A robot's lower arm has a channel in its outer face, 108 mm wide at its floor, 115 mm wide at the face and 32 mm deep, in which a sleeved cable harness 56 mm across runs lengthwise. Cover the middle of it against knocks from cartons and pallets. Measured from the flat face beside the channel, a cable clamp 90 mm wide and 30 mm long stands 34 mm proud at mid-length. The face has six M5 threads: 73 mm to each side of the channel's centre line, at mid-length and 125 mm above and below it. The harness enters and leaves at the ends, and the dealer must be able to reach the clamp. The yearly need is 400.

The clamp is the highest thing under the cover, so it sets the section. I bend a hat from 2 mm S235, with four folds and open ends for the harness. Inside it is 38 mm high, 4 mm over the clamp, and 116 mm wide, 13 mm clear of the clamp on each side.

The two side walls stiffen the sheet along its length, so 2 mm is enough without ribs. Flanges at the foot bring the width to 160 mm. The screw holes lie 13 mm from the walls, which leaves room for a screw head and its key.

The cover is 290 mm long, 20 mm past the end screws. Once bent, the cover is tumbled, because the harness moves past its open ends, and then painted. Six screws release it, and the clamp is free.

The part in build123d (millimetres):

```python
"""Arm cable cover. It stands on the arm's face at z = 0; y runs along the channel from mid-length, and x from the edge of one flange, so the channel's centre line is at x = 80."""

import math
from typing import NamedTuple
from build123d import *

CUT = Mode.SUBTRACT


class Strip(NamedTuple):
    """Bent sheet, inner radius one thickness: legs are (flat length, fold after it), holes (leg, along, across, d)."""
    t: float
    width: float
    legs: tuple
    holes: tuple
    notch: tuple = ()  # from a place along the first leg to the strip's end, between two places across

    @property
    def feet(self):
        return [(along, across) for _, along, across, d in self.holes if d == CLEAR[6]]


def polar(r, angle):
    return r * math.cos(math.radians(angle)), r * math.sin(math.radians(angle))


def oblong(x0, x1, y0, y1, radius=0):
    return [(x, y, radius) if radius else (x, y) for x, y in ((x0, y0), (x1, y0), (x1, y1), (x0, y1))]


def about_z(x=0, y=0, turn=0):
    return Plane((x, y, 0), (*polar(1, turn), 0), (0, 0, 1))


CLEAR = {3: 3.4, 4: 4.5, 5: 5.5, 6: 6.6, 8: 9, 10: 11, 12: 13.5, 16: 17.5, 20: 22}
CENTRE = [(0, 0)]
ON_Z = about_z()
ARM_COVER = Strip(2, 290, ((18, 90), (32, -90), (112, -90), (32, 90), (18, 0)), tuple((leg, s, y, CLEAR[5]) for leg, s in ((0, 7), (4, 11)) for y in (-125, 0, 125)))


def outline(*corners):
    """A face through corners (x, y) or (x, y, radius)."""
    turn = sum(a[0] * b[1] - a[1] * b[0] for a, b in zip(corners, corners[1:] + corners[:1]))
    with BuildSketch() as sketch:
        Polygon(*[c[:2] for c in corners[::1 if turn > 0 else -1]], align=None)
        for x, y, radius in (c for c in corners if len(c) == 3):
            fillet(sketch.vertices().sort_by_distance((x, y, 0))[0], radius)
    return sketch.sketch


def extruded(on, start, end, corners, draft=0, mode=Mode.ADD):
    extrude(on.offset(start) * outline(*corners), end - start, taper=draft, mode=mode)


def rounds(on, d, start, end, at=CENTRE, mode=Mode.ADD):
    with Locations(on.offset((start + end) / 2)), Locations(*at):
        Cylinder(d / 2, abs(end - start), mode=mode)


def leg_planes(strip):
    """The underside of each leg of a bent strip, from the leg's start."""
    place, planes = Location(), []
    for length, fold in strip.legs:
        planes.append(Plane(place))
        centre = 2 * strip.t if fold > 0 else -strip.t
        place = place * Pos(length, 0, centre) * Rot(0, -fold, 0) * Pos(0, 0, -centre)
    return planes


def folded(strip):
    planes = leg_planes(strip)
    for on, (length, fold) in zip(planes, strip.legs):
        extruded(on, 0, strip.t, oblong(0, length, -strip.width / 2, strip.width / 2))
        if fold:
            end = on.location * Plane.YZ.offset(length).location * outline(*oblong(-strip.width / 2, strip.width / 2, 0, strip.t))
            revolve(end, Axis(on.from_local_coords((length, 0, 2 * strip.t if fold > 0 else -strip.t)), on.y_dir * -fold), abs(fold))
    if strip.notch:
        extruded(ON_Z, 0, strip.width, oblong(strip.notch[0], 2 * strip.legs[0][0], *strip.notch[1:], strip.t), mode=CUT)
    for leg, along, across, d in strip.holes:
        rounds(planes[leg], d, 0, strip.t, [(along, across)], CUT)


with BuildPart() as cover:
    folded(ARM_COVER)

result = cover.part
```
